- Passes a chain drive on past a robot arm's joint: one chain comes in, another goes out, and both sprockets turn as one.
- It turns freely on a steel shaft of 9.96 mm. Datum: the shaft's axis and the middle between the chains.
- The two chain planes lie at ±8 mm. Each sprocket is 2.5 mm thick, with a 14 mm bore and six 4.5 mm holes on a 26 mm circle.
- Neighbouring parts stand at ±13.5 mm and must not rub hard.
- Each chain pulls with up to 263 N. The pulls may point the same way or opposite ways, and the torque passed on is 9.6 N m.
- Slow, part-turn motion, with a little oil and no seals.
- 20 a year.

The hub has to be bearing and coupling in one, in a length of 27 mm. Phosphor bronze runs on the steel shaft directly, so no separate bush is needed. It is turned from bar.

- **Bearing.** The 10 mm bore runs the full 26.8 mm. With both chains pulling one way, 526 N press on 268 mm², or 2 MPa. The length also resists the tilt when they pull opposite ways. It leaves 0.1 mm of play at each end.
- **Flange.** It is 34 mm across and 13.5 mm thick, so its faces set both sprockets in their chain planes.
- **Noses.** A 13.96 mm nose on each side centres a sprocket.
- **Screws.** Six M4 threads go right through the flange. Three screws enter from each side, in alternate threads, so they never meet. Each carries 9.6 / 0.013 / 3 = 246 N.

The model, in build123d:

```python
"""Idler hub."""

from math import cos, radians, sin
from build123d import *

LEAD = 0.5  # lead-in chamfer on shaft ends, spigots and seats
PLAY = 0.04  # off a shaft or spigot that turns or slips in its bore
FLOAT = 0.1  # end play
FORE_IN = 37
PITCH_CHAIN = -30
RELAY_CHAIN = -14
TOOTH_W = 2.5
PIN_D = 10
BUSH_D = 14
BUSH_FLANGE = 1.5
BOSS_D = 34
BOSS_PCD = 26


def polar(r, angle):
    return r * cos(radians(angle)), r * sin(radians(angle))


def ring_of(pcd, count, start=0):
    return [polar(pcd / 2, start + 360 * k / count) for k in range(count)]


def level(z, way=1):
    """The face at height z, looking up or down; x and y keep their meaning when it looks up."""
    return Plane((0, 0, z), (1, 0, 0), (0, 0, way))


def anticlockwise(corners):
    area = sum(a[0] * b[1] - a[1] * b[0] for a, b in zip(corners, [*corners[1:], corners[0]]))
    return list(corners if area > 0 else corners[::-1])


def outline(*corners):
    """A flat outline; a third number rounds that corner."""
    with BuildSketch() as s:
        Polygon(*[c[:2] for c in anticlockwise(corners)], align=None)
        for x, y, *radius in corners:
            if any(radius):
                fillet(s.vertices().sort_by_distance((x, y, 0))[0], radius[0])
    return s.sketch


def half_section(*corners, lead=LEAD):
    """The (r, z) section of a turned piece, with a lead-in on every square outside corner."""
    points, broken = [Vector(c) for c in anticlockwise(corners)], []
    for a, p, b in zip([points[-1], *points], points, [*points[1:], points[0]]):
        u, v = p - a, b - p
        size = min(lead, 0.4 * u.length, 0.4 * v.length)
        square = size >= 0.3 and p.X > 0 and u.normalized().cross(v.normalized()).Z > 0.99
        broken += [p - u.normalized() * size, p + v.normalized() * size] if square else [p]
    return Plane.XZ * outline(*[(p.X, p.Y) for p in broken])


def stepped(start, outside, bore=0, lead=LEAD):
    """The section of a stepped shaft or sleeve; outside and bore list (diameter, where it ends)."""
    def side(steps):
        begins = [start, *(end for _, end in steps)]
        return [p for (d, end), begin in zip(steps, begins) for p in ((d / 2, begin), (d / 2, end))]
    return half_section(*side(outside), *side(bore if isinstance(bore, list) else [(bore, outside[-1][1])])[::-1], lead=lead)


def sink(face, points, section):
    """Cuts a round section into the face at each point."""
    tool = Solid.revolve(section.face(), 360, Axis.Z)
    with Locations(*[face.location * Pos(x, y) for x, y in points]):
        add(tool, mode=Mode.SUBTRACT)


def drill(face, points, d, depth):
    sink(face, points, stepped(-depth, [(d, 0)], lead=0))


BOSS_SCREWS = ring_of(BOSS_PCD, 6)
IDLER_HALF = FORE_IN - BUSH_FLANGE - FLOAT + (PITCH_CHAIN + RELAY_CHAIN) / 2


def make_boss(start, low, high, end, bore=PIN_D):
    """A hub with six threads in its flange, and a pilot each side for a sprocket or a plate."""
    with BuildPart() as p:
        revolve(stepped(start, [(BUSH_D - PLAY, low), (BOSS_D, high), (BUSH_D - PLAY, end)], bore), Axis.Z)
        drill(level(high), BOSS_SCREWS, 4, high - low)
    return p.part


half = (RELAY_CHAIN - PITCH_CHAIN - TOOTH_W) / 2

result = make_boss(-IDLER_HALF, -half, half, IDLER_HALF)
```
